The upper body of a fast, upright quadcopter shelters two batteries and carries the nose. Measure from the body's axis and the frame plate below; +y is the back. Sizes in mm.

- Plate: 108 × 136, with M3 screws at (±21.5, -49) and (±38, ±49), and 3.4 holes for pegs at (±29.5, -52).
- Packs: 34 × 62 × 86, centred at x = ±18.5, from 43 to 129 high. They go in from the back and must not rattle; a strap draws each one down on foam.
- A hatch covers that opening; its M3 screw is 138 high and clamps at y = 51.5.
- Battery plugs at (±12, 45) stay in the open.
- Nose: 80 × 86 at 148 high, with a spigot 11 deep and two M3 screws behind, at x = ±10, 143.5 high.
- Satellite module: 22 square, at (0, 19, 166), tilted 20° back. It needs a clear radio view.
- Cooling air enters in front, about 44 high.
- 125 km/h, dry weather. 200 a year.

A carbon lay-up would make a good skin, but not the ribs, tower and bosses inside it. Glass-filled nylon gives all of them in one piece and is stiff enough at a 1.3 wall. I mould it, and accept that the tool must be spread over several years.

The sides lean in by 0.7°, so the cavity lifts off upward and the core leaves through the open foot. One slide forms the front inlet, 39 × 15. Another forms the battery opening, 74 wide, the narrower niche for the plugs below it, the boss for the hatch's insert, and the holes for the nose's screws.

A roof above the packs closes the body. Ribs hang 30 down from it and make a cell for each pack, with about 1 of play at each rib, so that it slides in; the strap and its foam keep it from rattling. Above the roof are the socket for the nose's spigot and a hollow tower whose sloping top carries the satellite module above the shell's edge, with nothing but the nose over it.

Foot tabs 4.5 thick take the six screws. Two 3 mm pegs, in front only, let the shell go on one way round.

CAD program (CadQuery, mm):

```python
"""Upper shell. Heights count from the ground under the craft; the frame plate's top is at DECK_Z, 210."""

import math
import cadquery as cq

M3 = 3
M3_CLEAR = 3.4
INSERT_D = 4
INSERT_HOLE_DEPTH = 7.5
BOSS_D = 9
TOP_T = 2
ARM_TOP = 208
DECK_Z = ARM_TOP + TOP_T
SEAM_Z = 358
PLATE_X = 54
FOOT_SCREW_X, FOOT_SCREW_Y = (21.5, 38), 49
PEG_D, PEG_LENGTH, PEG_X, PEG_Y = 3, 4, 29.5, -52  # in front only, so that the upper shell goes on one way
FRONT_POST = (10, -36.5)
FLOOR_Z = 248
FLOOR_T = 2
FLOOR_TOP = FLOOR_Z + FLOOR_T
PAD_T = 3
PACK = (34, 62, 86)
PACK_PLAY = 0.75
PACK_Z = FLOOR_TOP + PAD_T
PACK_X = 18.5
WIRE_SLOT = (12, 5)
WALL, SHELL_WALL = 1.5, 1.3  # the roof and the nose's socket; all other walls
DRAFT, RIB_DRAFT = math.tan(math.radians(0.7)), 0.55  # a slope, and degrees
UPPER_HALF_DEPTH = 45


def drafted(rows, parting):
    return tuple((z, *(v - DRAFT * abs(z - parting) for v in sizes), soft) for z, *sizes, soft in rows)


UPPER_ROWS = drafted([(z, a, UPPER_HALF_DEPTH, 20, e, 0.2) for z, a, e in ((DECK_Z, 54, 40), (232, 54, 40), (240, 53, 39), (258, 45, 34), (270, 43, 33), (344, 43, 33), (SEAM_Z, 42, 31))], DECK_Z)
NOSE_BASE = UPPER_ROWS[-1]
FOOT_T, FOOT = 4.5, (104, 110)
INLET, INLET_Z = (39, 15), 254
KEEL_ROWS = [(DECK_Z, 16, 55, 61), (226, 15.7, 54.5, 60.5), (250, 15.2, 44.2, 45)]  # height, half width, depth at the side and at the ridge
NOSE_SCREW_X = 10
NOSE_SCREW_Z = SEAM_Z - 4.5
BAY_HALF, BAY_Z, BAY_TOP, NICHE_HALF = 37, PACK_Z - 1, 343, 26
ROOF_Z, GUIDE_H, GUIDE_Y, STOP_X = BAY_TOP + 1, 30, 18, 10
HATCH_LAP = 3
DUCT_ROWS = [(BAY_Z - HATCH_LAP, 24, 68), (312, 24, 68), (338, 18, 53), (SEAM_Z, 18, 53)]  # the hatch's hump, over the pack leads: height, half width, depth
LATCH_Z = 348
LATCH_Y = DUCT_ROWS[-1][2] - WALL
MAST_AT, MAST_W, MAST_TILT = (0, 19, 376), 19, 20  # holds the satellite module, tilted toward the sky of forward flight


def four(x, y):
    return [(x, -y), (x, y), (-x, y), (-x, -y)]


def mirrored(side):
    """A whole outline from the points of its right half."""
    return [*side, *[(-x, y) for x, y in reversed(side)]]


def all_round(corner):
    """A whole outline from the points of its first quarter."""
    half = mirrored(corner)
    return half + [(-x, -y) for x, y in half]


INNER_FEET, OUTER_FEET, PEGS = mirrored([(FOOT_SCREW_X[0], -FOOT_SCREW_Y)]), four(FOOT_SCREW_X[1], FOOT_SCREW_Y), mirrored([(PEG_X, PEG_Y)])
MAST = cq.Plane(
    origin=MAST_AT,
    xDir=(1, 0, 0),
    normal=(0, math.sin(math.radians(MAST_TILT)), math.cos(math.radians(MAST_TILT))),
)


def even(rows, count):
    """Rows at even steps, on curves that pass through the given ones and never overshoot them."""
    steps = [math.hypot(b[0] - a[0], max(abs(b[1] - a[1]), abs(b[2] - a[2]))) for a, b in zip(rows, rows[1:])]
    rates = [[(v - u) / h for u, v in zip(a, b)] for a, b, h in zip(rows, rows[1:], steps)]
    slopes = [rates[0], *([2 * p * q / (p + q) if p * q > 0 else 0 for p, q in zip(a, b)] for a, b in zip(rates, rates[1:])), rates[-1]]
    out = []
    for i in range(count):
        s, k = i * sum(steps) / (count - 1), 0
        while k < len(steps) - 1 and s > steps[k]:
            s, k = s - steps[k], k + 1
        t, h = s / steps[k], steps[k]
        out.append([(1 + 2 * t) * (1 - t) ** 2 * a + t * (1 - t) ** 2 * h * p + t * t * (3 - 2 * t) * b + t * t * (t - 1) * h * q
                    for a, b, p, q in zip(rows[k], rows[k + 1], slopes[k], slopes[k + 1])])
    return out


def hull_section(z, a, b, f, e, soft):
    """An octagon with soft corners."""
    corners = [cq.Vector(x, y, z) for x, y in all_round([(a, e), (f, b)])]
    reach = soft * math.hypot(a - f, b - e)
    toward = lambda p, q: p + (q - p) * min(reach / (q - p).Length, 0.46)
    edges = []
    for before, p, after in zip(corners[-1:] + corners, corners, corners[1:] + corners):
        edges += [
            cq.Edge.makeBezier([toward(p, before), p, toward(p, after)]),
            cq.Edge.makeLine(toward(p, after), toward(after, p)),
        ]
    return cq.Wire.assembleEdges(edges)


def inset(row, side, front):
    z, a, b, f, e, soft = row
    return (z, a - side, b - front, f * (1 - side / a), e * (1 - front / b), soft)


def hull(rows, wall=0.0, count=48):
    """A shell's outer body or, with a wall, the room inside it, which runs past both ends."""
    rows = even(rows, count)
    if wall:
        near = [(rows[max(k - 1, 0)], rows[min(k + 1, count - 1)]) for k in range(count)]
        depth = lambda p, q, i: wall * math.hypot(1, (q[i] - p[i]) / (q[0] - p[0]))
        rows = [inset(row, depth(p, q, 1), depth(p, q, 2)) for row, (p, q) in zip(rows, near) if row[1] > depth(p, q, 1) + 1.5]
        rows[0] = (rows[0][0] - 0.2, *rows[0][1:])
        rows[-1] = (rows[-1][0] + 0.2, *rows[-1][1:])
    return cq.Solid.makeLoft([hull_section(*row) for row in rows])


def keel(wall=0.0):
    """The V-shaped fairing on the front of the upper shell or, with a wall, the room inside it."""
    back = UPPER_HALF_DEPTH - (5 if wall else 1.4)
    rows = [(z - 0.4 * wall, w - wall, side - wall, ridge - wall) for z, w, side, ridge in KEEL_ROWS]
    return cq.Solid.makeLoft(
        [
            cq.Wire.makePolygon(
                [cq.Vector(*p) for p in ((w, -back, z), (-w, -back, z), (-w, -side, z), (0, -ridge, z), (w, -side, z))],
                close=True,
            )
            for z, w, side, ridge in rows
        ],
        True,
    )


NOSE_SCREWS = cq.Plane.named("XZ", origin=(0, NOSE_BASE[2] + DRAFT * (SEAM_Z - NOSE_SCREW_Z + M3), NOSE_SCREW_Z))
LATCH = cq.Plane.named("XZ", origin=(0, LATCH_Y, LATCH_Z))


def rounded(width, height, radius):
    return cq.Sketch().rect(width, height).vertices().fillet(radius)


def mast(wall=0.0):
    """The hollow tower under the satellite module or, with a wall, the room inside it."""
    above = cq.Workplane(MAST).workplane(offset=-wall).rect(100, 100).extrude(60)
    return (
        cq.Workplane("XY", origin=(*MAST_AT[:2], ROOF_Z))
        .placeSketch(rounded(MAST_W - 2 * wall, MAST_W - 2 * wall, 3 - wall))
        .extrude(MAST_AT[2] + MAST_W - ROOF_Z, taper=1)
        .cut(above)
    )


def upper_room():
    """The inside up to the roof, less the divider, the guides and the stops that hang from it and make a cell for each pack."""
    guide_x = PACK_X + PACK[0] / 2 + PACK_PLAY + PACK[0] / 4
    stop_y = -PACK[1] / 2 - PACK_PLAY - PACK[0] / 4
    cells = (
        cq.Workplane("XY", origin=(0, 0, ROOF_Z))
        .pushPoints([(0, MAST_AT[1] - MAST_W / 2 - PACK[0] / 2)])
        .rect(SHELL_WALL, PACK[0])
        .pushPoints(four(guide_x, GUIDE_Y))
        .rect(PACK[0] / 2, SHELL_WALL)
        .pushPoints([(STOP_X, stop_y), (-STOP_X, stop_y)])
        .rect(SHELL_WALL, PACK[0] / 2)
        .extrude(-GUIDE_H, taper=RIB_DRAFT)
    )
    above = cq.Workplane("XY", origin=(0, 0, ROOF_Z)).rect(4 * PLATE_X, 4 * PLATE_X).extrude(50)
    # for the leads from the nose
    slot = (
        cq.Workplane("XY", origin=(0, FRONT_POST[1], ROOF_Z))
        .slot2D(WIRE_SLOT[0] + 3, WIRE_SLOT[1] + 3)
        .extrude(WALL)
    )
    return (
        cq.Workplane(obj=hull(UPPER_ROWS, SHELL_WALL))
        .cut(above)
        .union(keel(SHELL_WALL))
        .cut(cells)
        .union(mast(SHELL_WALL))
        .union(slot)
    )


def upper_body():
    """The outside, with the nose's socket above the roof."""
    mouth, depth = inset(NOSE_BASE, WALL, WALL), SEAM_Z - ROOF_Z - WALL
    socket = cq.Solid.makeLoft([hull_section(*row) for row in (mouth, (SEAM_Z - depth, *inset(mouth, DRAFT * depth, DRAFT * depth)[1:]))])
    # foot tabs
    feet = cq.Workplane("XY", origin=(0, 0, DECK_Z)).placeSketch(rounded(*FOOT, 3)).extrude(FOOT_T, taper=1)
    boss = cq.Workplane(LATCH).circle(BOSS_D / 2 - 0.5).extrude(LATCH_Y + WALL / 2 - NOSE_BASE[2], taper=-1)
    pegs = (
        cq.Workplane("XY", origin=(0, 0, DECK_Z - PEG_LENGTH))
        .pushPoints(PEGS)
        .circle(PEG_D / 2)
        .extrude(PEG_LENGTH + PEG_D / 2)
        .edges("%CIRCLE")
        .chamfer(PEG_D / 10)
    )
    return (
        cq.Workplane(obj=hull(UPPER_ROWS))
        .union(feet)
        .union(keel())
        .union(boss)
        .cut(socket)
        .union(mast())
        .union(pegs)
    )


def inlet(reach):
    return (
        cq.Workplane("XZ", origin=(0, -(UPPER_HALF_DEPTH - 8), INLET_Z))
        .placeSketch(rounded(*INLET, 3.5))
        .extrude(reach)
    )


def bay(reach):
    """The opening for the packs, and under it the open niche of the plugs."""
    side = lambda more: [(NICHE_HALF + more, DECK_Z), (NICHE_HALF + more, BAY_Z - more), (BAY_HALF + more, BAY_Z - more), (BAY_HALF + more, BAY_TOP + more)]
    return cq.Solid.makeLoft(
        [
            cq.Wire.makePolygon([cq.Vector(x, PACK[1] / 2 - 3 + k, z) for x, z in mirrored(side(DRAFT * k))], close=True)
            for k in (0, reach)
        ],
        True,
    )


foot_holes = (
    cq.Workplane("XY", origin=(0, 0, DECK_Z))
    .pushPoints(INNER_FEET + OUTER_FEET)
    .circle(M3_CLEAR / 2)
    .extrude(FOOT_T)
)
nose_holes = (
    cq.Workplane(NOSE_SCREWS)
    .pushPoints([(NOSE_SCREW_X, 0), (-NOSE_SCREW_X, 0)])
    .circle(M3_CLEAR / 2)
    .extrude(2 * WALL, both=True)
)
latch_hole = cq.Workplane(LATCH).circle(INSERT_D / 2).extrude(INSERT_HOLE_DEPTH)

shell = (
    upper_body()
    .cut(upper_room())
    .cut(inlet(20))
    .cut(bay(PLATE_X))
    .cut(foot_holes)
    .cut(nose_holes)
    .cut(latch_hole)
)

result = shell
```
